On each wheel of a six-wheeled robot, an M16 x 1.5 nut with 24 mm flats clamps the wheel hub and its bearings' inner rings along the axle. The part wanted goes between nut and hub; 180 a year. The hub's end face is 59.8 mm across with a 30 mm bore, chamfered 0.5 mm. The axle's 30 mm seat ends 1 mm inside that face, and only its threaded end passes on, standing 26 mm beyond the face. The nut, with its locking collar, takes 19.6 mm of this. The part must press on the hub and never on the axle's shoulder. Besides the nut's clamping force it takes up to 1.5 kN of side thrust from the tyre, in mud and road salt.

The nut is narrower than the hub's bore, so a common thin washer would dish into it. This one has to act as a small bridge. I turn it from 42CrMo4 bar, quenched and tempered to a yield of 650 MPa, 42 mm across and 5 mm thick.

It overlaps the hub by 5.5 mm all round, outside the bore's chamfer. The 1 mm gap above the axle's shoulder stays open, so all the nut's force goes into the hub and bearings. The tyre's thrust adds little: 1,500 N over a 30 mm circle 5 mm thick is 3 MPa in shear.

Bending under the nut is what counts, and there C45 is too weak. From the nut's 24 mm edge to the 31 mm edge of the hub's chamfer the lever is 3.5 mm, so in C45, at 305 MPa, the washer's bore would start to yield under about 17 kN. The 42CrMo4 bears 37 kN at the same size. A fully tightened M16 x 1.5 nut pulls about 75 kN, and would dish even this steel towards the axle's shoulder, so I set the nut's tightening at 80 N m. That pulls about 25 kN on dry threads and 33 kN on greased ones; with the tyre's 1.5 kN on top, the washer stays below its 37 kN.

With the nut on, the axle's end still stands 1.4 mm out of it, so the nut is fully engaged. The 17 mm bore passes the thread freely. The outer edge has a 1 mm chamfer for the hands, and zinc plating resists the salt.

CAD program (FreeCAD, mm):

```python
"""Hub washer."""

import FreeCAD as App
import Part
from FreeCAD import Vector

HUB_WASHER = 5  # in 42CrMo4, quenched and tempered; its nut is tightened to 80 N m


def half_section(*corners):
    """The face that is revolved about z, from corners (diameter, z), chamfered where a size follows."""
    points, out = [Vector(c[0] / 2, 0, c[1]) for c in corners], []
    for k, (corner, p) in enumerate(zip(corners, points)):
        if len(corner) == 3:
            for q in (points[k - 1], points[(k + 1) % len(points)]):
                along = (q - p).normalize()
                out.append(p + along * corner[2])
        else:
            out.append(p)
    return Part.Face(Part.makePolygon(out + [out[0]]))


washer = half_section((17, 0), (42, 0), (42, HUB_WASHER, 1), (17, HUB_WASHER)).revolve(
    Vector(0, 0, 0), Vector(0, 0, 1), 360
)

result = washer
Part.show(result)
```
